This door closes the tail of a camera drone behind its flight battery. Datum: x from the centre plane, y toward the tail from the rotor centre, z from the floor.

- Hinge: a 1.5 mm pin along x at y 42.5, z 17, in shell cheeks with inner faces at x ±7.25.
- Doorway: the tail's full width behind an edge through (y, z) = (42.5, 19.8), (50.5, 26) and (52.5, 34.4); then a notch 37 mm wide up to z 45. Above the notch, the tail wall has a flat inner face at y 62.7, 8 mm wide.
- Outside: flush with the tail, which reaches y 66 at z 34.
- Battery: ends at y 43. A foam pad, 20 × 7 × 3 mm, centred at z 27.8 and squeezed 0.8 mm, sits between it and the door.
- A plug, 22 × 10 × 5 mm, lies at y 54.5, z 34. The battery's balance plug takes x 11 to 15.8, y 44.8 to 52.2, z 23.3 to 30.9; only its flange, above z 30, reaches from y 43.6 to 53.4.

A 10 g shock puts 11 N on the pad. Owners open it by thumb at every flight. Yearly: 50,000.

The door must hold 11 N yet open by thumb, without loose parts. I mould it in ABS with the latch built in, drawn along y, with one slide through the knuckle and one over the latch.

About the hinge, 11 N at 10.8 mm becomes 4.2 N at the catch, some 28.6 mm up. A hook 7 mm wide reaches 1.2 mm behind the tail wall.

A straight spring would be short and stiff here. I fold it: two 4 mm legs run in to a bar and an 11 mm leg runs back to the thumb pad, all 1.7 mm thick at the bar. A sill stops the pad after 2 mm.

The foam's back face falls at y 45.2. A grid of eight cells with 0.9 mm ribs supports it there and sinks less than a thick block would. Draft brings the ribs to 1.3 mm and the latch's legs to 2 mm where they meet the 1.4 mm wall, well over the 60% of it that keeps a face clean, so sink marks can show outside; a texture there must mask them. The knuckle's bore is 1.7 mm, so it turns freely on the pin. The door stands 0.15 mm off the doorway's edge.

The model, in build123d:

```python
"""Battery door."""

import functools
import math
from build123d import *

WALL = 1.4
GAP, RUNNING_GAP = 0.15, 0.3  # at the door's seat; where the door passes the shells
SEAM_Z, SEAM_FALL = 37.5, 0.05  # the seam is a shallow cone: its tip, and its fall a millimetre of radius
BODY_MID = -10
OUTLINE = [
    (0, -85.8), (9, -85.2), (17, -82.7), (22.6, -77.7), (25.1, -70.5), (26, -63.5), (26.3, -57),
    (26.6, -51.3, 27, -52.6), (26.8, -46.5, 29, -50.2), (27, -42.3, 33, -50.2), (27.2, -38.8, 39, -52.6), (27.4, -36, 46.5, -56.7),
    (27.5, -33.7, 54, -58.8), (27.6, -31.6, 58, -56.6), (27.7, -29.4, 56.5, -51.5), (27.9, -26.8, 50, -43), (28.1, -23.4, 42, -34.4),
    (28.3, -19.2, 34.8, -27), (28.5, -14, 30.6, -19.5), (28.7, -7.5, 29.1, -10), (28.8, 0), (28.6, 7.5, 28.6, 9.5), (28.2, 14, 29.5, 18),
    (27.8, 19.2, 33.8, 25.8), (27.4, 23.2, 41.5, 33.9), (27.1, 26.2, 50, 43), (26.8, 28.6, 56.5, 51.5), (26.6, 30.7, 58, 56.6),
    (26.4, 32.8, 54, 58.8), (26.1, 35.1, 46, 56.3), (25.7, 37.8, 38, 52), (25.2, 41, 31, 49.7), (24.4, 44.8, 26, 49.7), (23.2, 49.3, 23, 51.8),
    (21.2, 54, 20.8, 55.3), (17.8, 59), (13, 62.7), (7, 65), (0, 65.8)]
DECK = [(-85, 42.5), (-75, 47.5), (-65, 51), (-50, 54.5), (-30, 57), (0, 58), (30, 57), (48, 54.8), (62, 51.5)]  # y, z
BELLY = [(-85, 22), (-62, 17.3), (-42, 13.8), (-25, 13), (0, 13), (20, 13.2), (42, 15), (64, 17.5)]
UPPER_SIDE = [(0, 1, 1, 1), (0.15, 0.987, 0.997, 0.97), (0.29, 0.97, 0.994, 0.93), (0.41, 0.95, 0.991, 0.68), (0.52, 0.928, 0.987, 0.3),
              (0.67, 0.902, 0.983, 0.1), (0.82, 0.872, 0.978, 0.015), (0.94, 0.835, 0.97, 0), (1.01, 0.775, 0.952, 0), (1, 0.7, 0.915, 0),
              (1, 0.62, 0.85, 0), (1, 0.54, 0.76, 0), (1, 0.46, 0.65, 0), (1, 0.38, 0.53, 0)]
LOWER_SIDE = [(0, 1, 1, 1), (0.13, 0.99, 0.995, 0.97), (0.26, 0.977, 0.988, 0.93), (0.37, 0.96, 0.979, 0.68), (0.48, 0.937, 0.967, 0.27),
              (0.62, 0.9, 0.945, 0.06), (0.75, 0.84, 0.915, 0), (0.86, 0.745, 0.86, 0), (0.925, 0.6, 0.77, 0), (0.965, 0.44, 0.63, 0),
              (0.988, 0.28, 0.46, 0), (1, 0.12, 0.28, 0)]
DOOR_EDGE = [(42.5, 5), (42.5, 19.8), (50.5, 26), (52.5, 34.4)]  # y, z
DOOR_HALF, TONGUE_HALF, TONGUE_Z = 24.5, 18.5, 45
HINGE_Y, HINGE_Z, KNUCKLE_R, KNUCKLE_HALF, CHEEK_HALF = 42.5, 17, 2.1, 7, 13.5
KNUCKLE_BORE = 1.7
LATCH_HALF, LATCH_SLIT, LATCH_LEG, LATCH_THICK, LATCH_TOP, LATCH_BAR = 5.5, 1.3, 4, 1.7, 44, (46.6, 50.5)
SILL_Z, THUMB_TRAVEL, CATCH_Y, BARB, BARB_HALF = 34.8, 2, 62.7, 1.2, 3.5
THUMB_RIBS, THUMB_RIB, THUMB_LEDGE = (37.3, 39.1, 40.9), 0.5, 2  # the top rib is a ledge to press down on
CUSHION = (20, 7, 3)
CUSHION_SQUEEZE = 0.8
GRID_RIB, GRID_COLUMNS, GRID_TOP, GRID_CELL = 0.9, 4, 30.9, 3.6  # the last is the height of the upper cells
GRID_FILLET, LATCH_FILLET = 0.7, 0.35  # half the wall; a quarter at the latch's thicker root, so that the outside sinks less
DRAFT, SLIDE_REACH = 0.6, 150  # degrees on ribs; how far out the hinge pin's hole is cut
PACK = (34, 105, 15)
PACK_FRONT = -62
UP = (Align.CENTER, Align.CENTER, Align.MIN)
TONGUE_TOP = TONGUE_Z - RUNNING_GAP
PACK_REAR = PACK_FRONT + PACK[1]
STOP_Y = PACK_REAR - CUSHION_SQUEEZE + CUSHION[2]


def seam(x, y):
    return SEAM_Z - SEAM_FALL * math.hypot(x, y)


def along(rows, x):
    """The value at x on a smooth curve through rows (x, value)."""
    k = max(0, min(len(rows) - 2, sum(r[0] <= x for r in rows) - 1))
    (x0, a), (x1, b) = rows[k], rows[k + 1]
    (xp, p), (xq, q) = rows[max(k - 1, 0)], rows[min(k + 2, len(rows) - 1)]
    t = (x - x0) / (x1 - x0)
    return a + (b - a) * t * t * (3 - 2 * t) + (x1 - x0) * t * (1 - t) * ((b - p) / (x1 - xp) * (1 - t) - (q - a) / (xq - x0) * t)


def one_more(ring, neighbour):
    """The ring that lies a step beyond an end ring."""
    return [Vector(a) * 2 - Vector(b) for a, b in zip(ring, neighbour)]


def flowing(rings, steps=3):
    """Close-set rings on the smooth curves that the given ones steer, from the first to the last."""
    rings, out = [one_more(*rings[:2]), *rings, one_more(rings[-1], rings[-2])], []
    for k in range((len(rings) - 3) * steps + 1):
        i = min(k // steps, len(rings) - 4)
        t = k / steps - i
        w = [(1 - t) ** 3 / 6, (3 * t**3 - 6 * t * t + 4) / 6, (-3 * t**3 + 3 * t * t + 3 * t + 1) / 6, t**3 / 6]
        out.append([a * w[0] + b * w[1] + c * w[2] + d * w[3] for a, b, c, d in zip(*rings[i:i + 4])])
    return out


def skin(rings, wall=0, ends=(0, 0, 1)):
    """A loft steered by closed rings of points, or the room that lies a wall's thickness inside it. Its end faces are square to ends."""
    rings, ends, n = [[Vector(p) for p in r] for r in rings], Vector(ends), len(rings[0])
    if wall:
        way = lambda a, b, c: (c - b).normalized() + (b - a).normalized()
        rows = [one_more(*rings[:2]), *rings, one_more(rings[-1], rings[-2])]
        normals = [[way(r[j - 1], r[j], r[(j + 1) % n]).cross(way(low[j], r[j], high[j])).normalized() for j in range(n)]
                   for low, r, high in zip(rows, rings, rows[2:])]
        k = len(rings) // 2
        middle = sum(rings[k], Vector()) / n
        inward = math.copysign(wall, sum(v.dot(middle - p) for p, v in zip(rings[k], normals[k])))
        rings = [[p + v * inward for p, v in zip(r, vs)] for r, vs in zip(rings, normals)]
    for k in (0, -1):
        level = sum(p.dot(ends) for p in rings[k]) / n
        rings[k] = [p + ends * (level - p.dot(ends)) for p in rings[k]]
    return Solid.make_loft([Wire([Edge.make_spline(r, periodic=True, parameters=list(range(n + 1)))]) for r in flowing(rings)])


def both_sides(half):
    """A closed ring from its half; the first and the last point lie on x = 0."""
    return half + [(-x, *rest) for x, *rest in half[-2:0:-1]]


def body_rings(contours, crown):
    rings = []
    for rise, wide, long, flare in contours:
        half = []
        for x, y, *root in OUTLINE:
            dx, dy = ((root[0] - x) * flare, (root[1] - y) * flare) if root else (0, 0)
            z = seam(x + dx, y + dy)
            goal = along(crown, BODY_MID + (y - BODY_MID) * min(long, 0.95))
            half.append((x * wide + dx, BODY_MID + (y - BODY_MID) * long + dy, z + (goal - z) * rise))
        rings.append(both_sides(half))
    return rings


@functools.cache
def body(side, wall=0):
    """The body with the fairings of its arms: above the seam (1), below it (-1), or across it for the door (0)."""
    upper, lower = body_rings(UPPER_SIDE, DECK), body_rings(LOWER_SIDE, BELLY)
    rings = {1: [one_more(*upper[:2]), *upper], -1: [one_more(*lower[:2]), *lower], 0: upper[7:0:-1] + lower}
    return skin(rings[side], wall)


def block(xs, ys, zs):
    return Solid.make_box(xs[1] - xs[0], ys[1] - ys[0], zs[1] - zs[0], Plane((xs[0], ys[0], zs[0])))


def hinge_barrel(x0, x1, r):
    return Solid.make_cylinder(r, x1 - x0, Plane((x0, HINGE_Y, HINGE_Z), z_dir=(1, 0, 0)))


def hinge_core(tip, r):
    """The hole for the hinge pin, entered from +x: a short core with a lead-in, on a stout shank that passes under the belly."""
    shank = 20
    profile = [(tip, 0), (tip, r), (CHEEK_HALF - 0.6, r), (CHEEK_HALF - 0.2, r + 0.2), (shank, r + 0.3), (shank, 0)]
    core = Solid.revolve(Face(Wire.make_polygon([(x, 0, z) for x, z in profile])), 360, Axis.X)
    sections = [Wire.make_rect(side, side, Plane.YZ.offset(x)) for x, side in ((shank, 4), (SLIDE_REACH, 16))]
    return core.fuse(Solid.make_loft(sections, ruled=True)).moved(Pos(0, HINGE_Y, HINGE_Z))


def behind_door_edge(more, half, top):
    with BuildPart() as zone:
        with BuildSketch(Plane.YZ):
            Polygon(*[(y + more, z - more / 2) for y, z in DOOR_EDGE], (DOOR_EDGE[-1][0] + more, top), (90, top - 0.5), (90, DOOR_EDGE[0][1] - more / 2), align=None)
        extrude(amount=half, both=True)
    return zone.part


def wedge(xs, ys, zs, lean):
    """A block whose sides lean out by so much at its rear."""
    plan = [(xs[0], ys[0]), (xs[1], ys[0]), (xs[1] + lean, ys[1]), (xs[0] - lean, ys[1])]
    return Solid.extrude(Face(Wire.make_polygon([(x, y, zs[0]) for x, y in plan])), (0, 0, zs[1] - zs[0]))


def door_zone():
    """The door's share of the tail: the tub behind the edge, a tongue up into the upper shell and the room of grid and latch, less the gap under the thumb pad."""
    with BuildPart() as zone:
        add(behind_door_edge(GAP, DOOR_HALF - GAP, TONGUE_TOP))
        add(block((-12, 12), (HINGE_Y + 1.5, 55), (19.5, LATCH_TOP + 0.4)))
        with Locations([(sx * (TONGUE_HALF - RUNNING_GAP + 5), 70, DOOR_EDGE[-1][1] - GAP / 2) for sx in (1, -1)]):
            Box(10, 60, 20, align=UP, mode=Mode.SUBTRACT)
        with Locations((0, 70, SILL_Z)):
            Box(2 * LATCH_HALF + LATCH_SLIT, 20, THUMB_TRAVEL, align=UP, mode=Mode.SUBTRACT)
    return zone.part


def inner_rib(profile, half, x=0):
    """A side profile, half wide each way at its front and wider by its draft toward the door's wall, in which it ends."""
    front, rear = min(y for y, _ in profile), max(y for y, _ in profile)
    with BuildPart() as fin:
        with BuildSketch(Plane.YZ.offset(x)):
            Polygon(*profile, align=None)
        extrude(amount=half + 1, both=True)
        add(wedge((x - half, x + half), (front, rear), (10, 50), (rear - front) * math.tan(math.radians(DRAFT))), mode=Mode.INTERSECT)
        add(body(0, WALL / 2), mode=Mode.INTERSECT)
    return fin.part


def drafted_bar(xs, zs, front, way):
    """A bar from its front back past the tail: a rib that grows by its draft (1), or a pocket that shrinks (-1)."""
    ends = (front, 0), (68, way * (68 - front) * math.tan(math.radians(DRAFT)))
    return Solid.make_loft([Wire.make_rect(xs[1] - xs[0] + 2 * m, zs[1] - zs[0] + 2 * m, Plane((sum(xs) / 2, y, sum(zs) / 2), (1, 0, 0), (0, 1, 0))) for y, m in ends], ruled=True)


def grid_cell(xs, zs):
    """A pocket between the grid's ribs, down to the door's wall."""
    with BuildPart() as cell:
        add(drafted_bar(xs, zs, STOP_Y - 0.5, -1) & body(0, WALL))
        fillet(cell.edges() - cell.faces().sort_by(Axis.Y)[0].edges(), GRID_FILLET)
    return cell.part


@functools.cache
def door_room():
    """The hollow of the door, less the grid behind the pack's cushion and the latch's spring."""
    half, wide = CUSHION[0] / 2, LATCH_HALF + LATCH_SLIT + LATCH_LEG
    pitch, shelf = (CUSHION[0] - GRID_RIB) / GRID_COLUMNS, GRID_TOP - GRID_RIB - GRID_CELL
    with BuildPart() as grid:
        add(drafted_bar((-half, half), (12, GRID_TOP), STOP_Y, 1))
        fillet(grid.edges().filter_by(lambda edge: edge.center().Z > GRID_TOP and edge.bounding_box().size.X < 1), GRID_FILLET + GRID_RIB)
    spring = drafted_bar((-wide, wide), (LATCH_TOP - LATCH_THICK, LATCH_TOP), LATCH_BAR[0], 1)
    with BuildPart() as room:
        add(body(0, WALL) & block((-50, 50), (HINGE_Y - 4, 70), (10, TONGUE_Z + 2)))
        for part, radius in ((grid.part, GRID_FILLET), (spring, LATCH_FILLET)):
            add(part, mode=Mode.SUBTRACT)
            wall = room.faces().sort_by(SortBy.AREA)[-1]
            fillet([edge for edge in wall.edges() if edge in room.edges(Select.LAST) and edge.center().Y > STOP_Y + 1], radius)
        add([grid_cell((GRID_RIB - half + k * pitch, (k + 1) * pitch - half), zs) for k in range(GRID_COLUMNS)
             for zs in ((HINGE_Z + KNUCKLE_R + 0.2, shelf - GRID_RIB), (shelf, GRID_TOP - GRID_RIB))])
    return room.part


def latch_slits():
    """Beside the latch's middle leg, with round ends at its bar."""
    slit = wedge((LATCH_HALF + 0.15, LATCH_HALF + LATCH_SLIT - 0.15), (LATCH_BAR[1], 70), (SILL_Z, 50), 0.2)
    slit = slit.fillet(0.45, slit.edges().filter_by(Axis.Z).sort_by(Axis.Y)[:2])
    return [slit, slit.mirror(Plane.YZ)]


def door_grooves():
    """They carry the shells' seam across the door."""
    groove = block((LATCH_HALF + 1, TONGUE_HALF + 1), (50, 70), (DOOR_EDGE[-1][1], SILL_Z + 0.1)) - body(0).moved(Pos(0, -0.35))
    return [groove, groove.mirror(Plane.YZ)]


def door_fittings():
    """The knuckle with its gusset, the latch's barb, the sill that ends the thumb pad's travel, and the pad's ribs."""
    crown, top, face = HINGE_Z + KNUCKLE_R, LATCH_TOP, CATCH_Y - 0.02
    gusset = inner_rib([(HINGE_Y, crown - 0.02), (STOP_Y + 1, crown + 0.04), (STOP_Y + 1, 12), (HINGE_Y, 12)], KNUCKLE_HALF + 0.1)
    sill = inner_rib([(CATCH_Y, SILL_Z - 0.05), (66, SILL_Z), (66, SILL_Z - 1.1), (CATCH_Y, SILL_Z - 1.05)], LATCH_HALF - 1)
    with BuildPart() as barb:
        with BuildSketch(Plane.YZ):
            Polygon((face + 1.2, top - 0.5), (face + 1.2, TONGUE_TOP - 0.1), (face, TONGUE_TOP - 0.05), (face - 0.1, TONGUE_Z + BARB), (face - 0.7, TONGUE_Z + BARB),
                    (face - 3.6, top - 0.5), align=None)
        extrude(amount=BARB_HALF, both=True)
    ridges = [body(0).moved(Pos(0, out)) & block((0.6 - LATCH_HALF, LATCH_HALF - 0.6), (60, 70), zs) - body(0).moved(Pos(0, -0.5))
              for out, zs in [*((THUMB_RIB, (z, z + 0.9)) for z in THUMB_RIBS), (THUMB_LEDGE, (top - 1.3, top - 0.1))]]
    return [hinge_barrel(-KNUCKLE_HALF - 1, KNUCKLE_HALF + 1, KNUCKLE_R), gusset, sill, barb.part, *ridges]


def cheek_notches():
    notch = wedge((KNUCKLE_HALF - 0.1, CHEEK_HALF + 0.35), (HINGE_Y - 3, HINGE_Y + KNUCKLE_R + 0.4), (10, 22), -0.1)
    return [notch, notch.mirror(Plane.YZ)]


def door_bore():
    return hinge_core(-KNUCKLE_HALF - 2, KNUCKLE_BORE / 2)


with BuildPart() as door:
    add(body(0))
    add(door_zone(), mode=Mode.INTERSECT)
    add(door_room(), mode=Mode.SUBTRACT)
    add(door_fittings())
    add(cheek_notches() + latch_slits() + door_grooves(), mode=Mode.SUBTRACT)
    add(door_bore(), mode=Mode.SUBTRACT)

result = door.part
```
